This part closes the sides and tail of a robotic mower below its chassis and guards the blades. Stones, kerbs and shoes strike it.

Datum: floor under the front axle's middle; x left, y rearward, z up (mm).

- Chassis underside at z 149, with 2.8 mm screw holes at (±190.5, 195), (±190.5, 240) and (±20, 468). Beside the shell's seats its edge lies at x ±196. Posts 7.6 mm across hang from it to z 141 at (±190.5, 160), (±190.5, 280), (±148, 392) and (±95, 457).
- The upper shell rests on this part at (±205, 175) and (±205, 300), z 166, and is screwed to it from below with 4.2 mm screws. Carrying the mower by the shell's tail puts 142 N through the joint. The shell's lower edge is at z 103, out to x ±256.5.
- Brush holders bear upward at (±224, 141), z 88.5. Each has a 3.5 mm screw and, 11 ahead of it, a 3.3 mm locating hole.
- Front tyres reach back to y 108.
- The cutting deck moves up and down within x ±201.
- The steered rear wheel sweeps a 70 mm radius about (0, 424).
- Lower edge about 50 above the floor.
- Yearly need: 30,000.

Blows decide the material. Polypropylene bends and springs back where a stiffer plastic would crack, and it is cheap for a part this large. It is injection moulded with a 2.5 mm wall.

The side drops from the chassis, steps out over a shelf at z 102.5 and ends at z 50. That step stiffens the long wall and leaves the deck its room. The top is open except for side flanges and lugs that take the six chassis screws.

Four hollow posts, 9 mm across, rise from the flanges to z 166. The shell's screws pass up through them, so the carrying load goes into the flanges and on to the chassis.

Both front ends stop at y 121, 13 mm behind the tyres. Just behind them a boss and a 3 mm peg hold each brush holder and keep it from turning. Ribs inside the tail stand outside the rear wheel's sweep. Ten comb teeth stand on each side at the rear.

The model, in CadQuery:

```python
"""Skirt."""

import math
import cadquery as cq


def both(half):
    """A whole outline from its +x half. Corners are (x, y) or (x, y, radius), counter-clockwise."""
    return [*half, *[(-c[0], *c[1:]) for c in reversed(half) if c[0]]]


def oblong(width, depth, radius=0, at=(0, 0)):
    return [(at[0] + i * width / 2, at[1] + j * depth / 2, radius) for i, j in ((1, -1), (1, 1), (-1, 1), (-1, -1))]


def pairs(*spots):
    """Each spot on the left, and its twin on the right."""
    return [(side * x, *rest) for x, *rest in spots for side in (1, -1)]


def polar(radius, angle, at=(0, 0)):
    return at[0] + radius * math.cos(math.radians(angle)), at[1] + radius * math.sin(math.radians(angle))


def turned_to(spots, angle, at):
    """Spots or corners of a piece's own plan, turned by angle and moved to at."""
    return [(*polar(math.hypot(x, y), math.degrees(math.atan2(y, x)) + angle, at), *rest) for x, y, *rest in spots]


WALL = 2.5
DRAFT = 1.0
RIB_DRAFT = 0.6
PILOT = {2.9: 2.3, 3.5: 2.8, 4.2: 3.3}  # cored holes for thread-forming screws
CLEAR = {2.9: 3.3, 3: 3.4, 3.5: 4.0, 4: 4.5, 4.2: 4.7}
BOSS = {2.9: 6.4, 3.5: 7.6, 4.2: 9.0}
FLOOR_Z = 149
SKIRT_SCREWS = pairs((190.5, 195), (190.5, 240), (20, 468))
SHELL_SIDE_SCREWS, SHELL_SEAT_Z = pairs((205, 175), (205, 300)), 166
SKIRT_Z, SHELF_Z, SKIRT_FRONT = 50, 102.5, 121
SKIRT_PLAN = both([(256, 100), (256, 308, 5), (240, 320, 0), (199, 488, 212)])
SKIRT_WAIST, SKIRT_NECK = both([(225, 100), (225, 484, 203)]), both([(216, 100), (216, 480, 190)])
TAIL_GRIP = both([(82, 470), (51, 510, 16)])
TEETH_FIRST, TEETH_PITCH, TEETH_COUNT, TEETH_CENTRE, TEETH_R = 96, 15.3, 10, (25, 268), 232.5
BRUSH_AT, BRUSH_Z = pairs((224, 141)), SHELF_Z - 14
BRUSH_PEG = (0, -11)  # keeps the holder from turning on its screw


def edges_of(corners, inset=0.0, z=0.0):
    """Lines and corner arcs of an outline at height z, moved in by inset."""
    spots = [cq.Vector(c[0], c[1], z) for c in corners]
    hand = math.copysign(1, sum(a.cross(b).z for a, b in zip(spots, spots[1:] + spots[:1])))
    bends = []
    for k, spot in enumerate(spots):
        come, go = (spot - spots[k - 1]).normalized(), (spots[(k + 1) % len(spots)] - spot).normalized()
        turn = math.atan2(come.cross(go).z, come.dot(go))
        left = cq.Vector(-come.y - go.y, come.x + go.x, 0).normalized()
        spot = spot + left * (hand * inset / math.cos(turn / 2))
        radius = max(corners[k][2] - inset * math.copysign(1, turn * hand), 0.3) if corners[k][2:] and corners[k][2] else 0
        lead = radius * abs(math.tan(turn / 2))
        bends.append((spot - come * lead, spot + left * math.copysign(radius / math.cos(turn / 2) - radius, turn), spot + go * lead))
    edges = []
    for (start, middle, end), following in zip(bends, bends[1:] + bends[:1]):
        if (end - start).Length > 1e-6:
            edges.append(cq.Edge.makeThreePointArc(start, middle, end))
        edges.append(cq.Edge.makeLine(end, following[0]))
    return edges


def flank(low, high):
    """The plane, cone or ruled face between two matching edges."""
    start = low.startPoint()
    if low.geomType() == "LINE":
        return cq.Face.makeFromWires(cq.Wire.makePolygon([start, low.endPoint(), high.endPoint(), high.startPoint()], close=True))
    centre, high_centre = low.arcCenter(), high.arcCenter()
    if math.hypot(high_centre.x - centre.x, high_centre.y - centre.y) < 1e-5:
        axis = (start - centre).cross(low.tangentAt(0)).normalized()
        section = cq.Face.makeFromWires(cq.Wire.makePolygon([start, high.startPoint(), high_centre, centre], close=True))
        wedge = cq.Solid.revolve(section, math.degrees(low.Length() / low.radius()), centre, centre + axis)
        return next(f for f in wedge.Faces() if f.geomType() in ("CONE", "CYLINDER"))
    return cq.Face.makeRuledSurface(low, high)


def stack(*levels):
    """A ruled loft through levels of (corners, z, inset)."""
    rims = [edges_of(corners, inset, z) for corners, z, inset in levels]
    faces = [flank(a, b) for low, high in zip(rims, rims[1:]) for a, b in zip(low, high)]
    caps = [cq.Face.makeFromWires(cq.Wire.assembleEdges(rim)) for rim in (rims[0], rims[-1])]
    return cq.Solid.makeSolid(cq.Shell.makeShell([*faces, *caps])).fix()


def lean(height, draft=DRAFT):
    return abs(height) * math.tan(math.radians(draft))


def pad(corners, z0, z1, inset=0.0, draft=DRAFT):
    """A drafted extrusion that narrows from z0 to z1."""
    return stack((corners, z0, inset), (corners, z1, inset + lean(z1 - z0, draft)))


def boss(at, d, z0, z1, draft=DRAFT):
    """A round boss or pocket that narrows from z0 to z1."""
    return cq.Solid.makeCone(d / 2, d / 2 - lean(z1 - z0, draft), abs(z1 - z0), cq.Vector(at[0], at[1], z0), cq.Vector(0, 0, z1 - z0))


def rod(at, d, z0, z1):
    """A plain cylinder: a pin, or the hole that a pin leaves."""
    return cq.Solid.makeCylinder(d / 2, abs(z1 - z0), cq.Vector(at[0], at[1], min(z0, z1)))


def rib(a, b, z0, z1, thick, back=(0, 0)):
    """A drafted rib from a to b; at its tip z1 the two ends stand back by so much."""
    length, angle, slim = math.dist(a, b), math.degrees(math.atan2(b[1] - a[1], b[0] - a[0])), lean(z1 - z0, RIB_DRAFT)
    root = oblong(length, thick, 0, (length / 2, 0))
    tip = oblong(length - sum(back), thick, 0, ((length + back[0] - back[1]) / 2, 0))
    return stack((turned_to(root, angle, a), z0, 0), (turned_to(tip, angle, a), z1, slim))


def twins(solids):
    """Solids of the left side, with their mirror images."""
    return [*solids, *[s.mirror("YZ") for s in solids]]


def skirt_body(inset):
    foot, shelf = SKIRT_Z - bool(inset), SHELF_Z - inset
    return pad(SKIRT_PLAN, foot, shelf, inset).fuse(
        pad(TAIL_GRIP, foot, shelf, inset, 5),
        stack((SKIRT_WAIST, shelf - 1, inset), (SKIRT_NECK, FLOOR_Z - inset, inset)),
    ).clean()


def skirt_mouth():
    """All that lies ahead of the skirt's two ends."""
    front = [(60, 40), (SKIRT_FRONT, 40), (SKIRT_FRONT, SKIRT_Z), (SKIRT_FRONT + lean(110, RIB_DRAFT), 160), (60, 160)]
    return cq.Workplane("YZ").polyline(front).close().extrude(300, both=True)


def skirt_opening():
    """The top is open but for the two side flanges and the lugs that take the screws."""
    half = [(197, 90), (197, 184, 3), (183, 188, 3), (183, 247, 3), (197, 251, 3), (197, 338, 3), (209, 352, 3), (174, 419, 170), (100, 468, 170), (34, 475.5, 3), (28, 461, 3)]
    return pad(both(half), FLOOR_Z - 6, FLOOR_Z + 1, draft=0).intersect(pad(SKIRT_NECK, FLOOR_Z - 7, FLOOR_Z + 2, WALL + 1.5, 0))


def tooth_roots(inset):
    """The wall steps out to meet the three outer teeth squarely"""
    body = skirt_body(0)
    roots = []
    for k in range(TEETH_COUNT - 3, TEETH_COUNT):
        x = TEETH_FIRST + k * TEETH_PITCH
        line = cq.Edge.makeLine(cq.Vector(x - 6, 0, SKIRT_Z + 1), cq.Vector(x - 6, 600, SKIRT_Z + 1))
        end = max(v.Y for v in line.intersect(body).Vertices())
        roots.append(pad(oblong(22, 40, 0, (x - 9.7, end - 20)), SKIRT_Z - bool(inset), SHELF_Z - 3 - inset, inset))
    return twins(roots)


centre_x, centre_y = TEETH_CENTRE
teeth = []
for k in range(TEETH_COUNT):
    x = TEETH_FIRST + k * TEETH_PITCH
    tip = centre_y + math.sqrt(TEETH_R**2 - (x - centre_x) ** 2)
    teeth.append(rib((x, tip - 50), (x, tip), SKIRT_Z, SHELF_Z - 3, 3, (0, 5)))
inner_ribs = [rib(polar(213.5, a, TEETH_CENTRE), polar(228, a, TEETH_CENTRE), SHELF_Z, SKIRT_Z + 1, 2.4, (4, 0)) for a in (19, 29, 43, 49, 62, 68, 76)]
grip_ribs = [rib((x, 486.5 if x > 20 else 494), (x, 512), SHELF_Z, SKIRT_Z, 2.6) for x in (12.5, 38.5)]
grip_ribs += [rib((12.5, 495), (38.5, 495), SHELF_Z, SKIRT_Z, 2.6), rib((38, 486.6), (74, 485.4), SHELF_Z, SKIRT_Z, 2.6)]
ends = [rib((250.5, SKIRT_FRONT + 1.4), (260, SKIRT_FRONT + 1.4), SHELF_Z, SKIRT_Z, 2.6), rib((225, 301), (246, 319), SHELF_Z, SKIRT_Z + 8, 2.4, (12, 0))]
peg = turned_to([BRUSH_PEG], 0, BRUSH_AT[0])[0]
brush_boss = [boss(BRUSH_AT[0], BOSS[3.5] + 0.6, SHELF_Z + 12, BRUSH_Z), boss(peg, 5.4, SHELF_Z + 12, BRUSH_Z), boss(peg, 3, BRUSH_Z + 1, BRUSH_Z - 1.8)]

outside = skirt_body(0).fuse(*tooth_roots(0), *twins(teeth), *[boss(s, BOSS[4.2], FLOOR_Z - 1, SHELL_SEAT_Z) for s in SHELL_SIDE_SCREWS]).clean()
inside = skirt_body(WALL).fuse(*tooth_roots(WALL)).clean().cut(*twins([*inner_ribs, *grip_ribs, *ends, *brush_boss]))
holes = [
    *[rod(s, CLEAR[3.5], FLOOR_Z - 4, FLOOR_Z + 1) for s in SKIRT_SCREWS],
    *[boss(s, CLEAR[4.2] + 0.4, FLOOR_Z - 4, SHELL_SEAT_Z + 1, RIB_DRAFT) for s in SHELL_SIDE_SCREWS],
    *[rod(s, PILOT[3.5], BRUSH_Z - 1, BRUSH_Z + 12) for s in BRUSH_AT],
]

result = (
    cq.Workplane(obj=outside)
    .cut(inside)
    .cut(skirt_mouth())
    .cut(skirt_opening())
    .cut(cq.Compound.makeCompound(holes))
)
```
